A gear must turn the drive of a small motor through a right angle, slow it three times and pass it on to a spur wheel. The motor's pinion, ten teeth of module 0.5 with tips 3.15 mm from its axis, points at this gear's axis and covers radii of 5.3 to 9.9 mm. Along this axis, from the motor's axis and outboard positive, the housing walls are at -6 and 4.9 mm. The spur wheel, 33 teeth of module 0.5 shifted inward by 0.3 modules, lies 10.75 mm away between -1.2 and 1.4 mm; its tips have a radius of 8.6 mm, and its 4 mm hub goes on to 4.8 mm. A fixed 2 mm steel pin carries the gear. Torque is 11 N mm at stall, speed up to 3,800 rpm, greased. Yearly need: 100,000.

A crown gear lets the motor's pinion be a plain spur, free to sit a little fore or aft. Thirty face teeth give the 3:1. They stand between radii of 7.5 and 8.5 mm, well within the pinion's length; at 8 mm the stall force is only 11 / 8 = 1.4 N. The disc ends at 8.55 mm, just clear of the neighbour's hub, and its face is at 3.35 mm, 0.2 mm beyond the pinion's tips. On the same moulding ten spur teeth, shifted outward by 0.3 modules, run through the spur wheel's plane. The mesh pushes the gear outboard. Its 6 mm hub ends at 4.8 mm and bears on the housing wall with 0.1 mm of play, so the teeth stay in mesh without a washer. PA6, injection-moulded in one piece, keeps both sets of teeth true to each other. The 2.1 mm bore runs loose on the pin over the whole 10.6 mm.

The model, in build123d:

```python
"""Crown gear."""

from math import acos, copysign, cos, degrees, pi, radians, sin, tan
from build123d import *

DRAFT = 1  # degrees, walls
SEAT_DRAFT = 0.6  # degrees, studs, bores and ribs
LEAN, SEAT_LEAN = tan(radians(DRAFT)), tan(radians(SEAT_DRAFT))
LEAD_IN = 0.3
ON_BASE = (Align.CENTER, Align.CENTER, Align.MIN)
MODULE, PRESSURE, BACKLASH = 0.5, 20, 0.08
PINION_Z = 10
CROWN_Z = 30
SMALL_Z = 10
SHIFT = 0.3
HUB_OUT = 4.8
GEAR_HUB_D = 3.9
CROWN_HUB, THRUST_D = (-5.8, HUB_OUT), 6  # its greased outer end bears on the housing wall, with less than 1 N even at stall, and holds the crown in mesh
CROWN_TIP, CROWN_FACE, CROWN_T, CROWN_R = 2.2, 3.35, 1.2, (7.5, 8.5)  # contact ratio 1.4, and 1.2 with all play taken up
OUTPUT_FACE = (-4.9, -1.8)
SHAFT_D = 2
PIN_PLAY = 0.1


def outline(plane, points, blend=0):
    """A polygon on a plane, with its inside corners rounded by blend."""
    with BuildSketch(plane) as shape:
        Polygon(*points, align=None)
        if blend:
            offset(amount=blend, kind=Kind.INTERSECTION)
            offset(amount=-blend)
    return shape.sketch


def turned(points):
    """A solid of revolution about z, from (radius, z) points."""
    with BuildPart() as solid:
        revolve(outline(Plane.XZ, points), Axis.Z)
    return solid.part


def post(d, root, tip, lean=LEAN):
    """A drafted post or core pin along z, d across at its tip."""
    return turned([(0, root), (d / 2 + abs(tip - root) * lean, root), (d / 2, tip), (0, tip)])


def bore(d, mouth, end, lead=0.2):
    """A straight bore with a lead-in at its mouth."""
    r = d / 2
    return turned([(0, mouth), (r + lead, mouth), (r, mouth + copysign(LEAD_IN, end - mouth)), (r, end), (0, end)])


def polar(r, angle):
    return r * cos(radians(angle)), r * sin(radians(angle))


def half_tooth(teeth, shift, r):
    """Half the angle, in radians, that an involute tooth takes at radius r."""
    pressure, pitch_r = radians(PRESSURE), MODULE * teeth / 2
    roll = acos(min(1, pitch_r * cos(pressure) / r))
    thick = MODULE * (pi / 2 + 2 * shift * tan(pressure)) - BACKLASH / 2
    return thick / 2 / pitch_r + tan(pressure) - pressure - tan(roll) + roll


def root_radius(teeth, shift):
    return MODULE * (teeth / 2 + shift - 1.25)


def spur(z, teeth, shift):
    """A ring of involute teeth at height z, with one tooth on x."""
    root, tip = root_radius(teeth, shift), MODULE * (teeth / 2 + shift + 1)
    start = max(root, MODULE * teeth / 2 * cos(radians(PRESSURE)))
    flank = [(r, degrees(half_tooth(teeth, shift, r))) for r in (start, (start + tip) / 2, tip)]
    with BuildSketch(Plane.XY.offset(z)) as shape:
        with BuildLine():
            for k in range(teeth):
                middle, foot = 360 * k / teeth, flank[0][1]
                for way in (-1, 1):
                    ThreePointArc(*[polar(r, middle + way * half) for r, half in flank])
                    if start > root:
                        Line(polar(root, middle + way * foot), polar(start, middle + way * foot))
                Line(polar(tip, middle - flank[2][1]), polar(tip, middle + flank[2][1]))
                Line(polar(root, middle + foot), polar(root, middle + 360 / teeth - foot))
        make_face()
    return shape.sketch


def crown_section(r):
    """Section of a crown tooth at radius r: the rack that rolls on the motor's pinion there."""
    rolling = r * PINION_Z / CROWN_Z
    slope = tan(acos(MODULE * PINION_Z / 2 * cos(radians(PRESSURE)) / rolling))
    half = rolling * (pi / PINION_Z - half_tooth(PINION_Z, SHIFT, rolling)) - BACKLASH / 2
    tip, foot = half + (CROWN_TIP - rolling) * slope, min(half + (CROWN_FACE - rolling) * slope, pi * r / CROWN_Z - 0.12)
    return outline(Plane.YZ.offset(r), [(-tip, CROWN_TIP), (tip, CROWN_TIP), (foot, CROWN_FACE), (-foot, CROWN_FACE)])


inner, outer = CROWN_HUB
with BuildPart() as tooth:
    loft([crown_section(r) for r in CROWN_R], ruled=True)
with BuildPart() as gear:
    with Locations((0, 0, CROWN_FACE)):
        Cylinder(CROWN_R[1] + 0.05, CROWN_T, align=ON_BASE)
    with PolarLocations(0, CROWN_Z):
        add(tooth.part)
    extrude(spur(CROWN_FACE, SMALL_Z, SHIFT), OUTPUT_FACE[1] - CROWN_FACE, taper=SEAT_DRAFT)
    add([post(GEAR_HUB_D, OUTPUT_FACE[1], inner, SEAT_LEAN), post(THRUST_D, CROWN_FACE + CROWN_T, outer)])
    add(bore(SHAFT_D + PIN_PLAY, inner, outer), mode=Mode.SUBTRACT)

result = gear.part
```
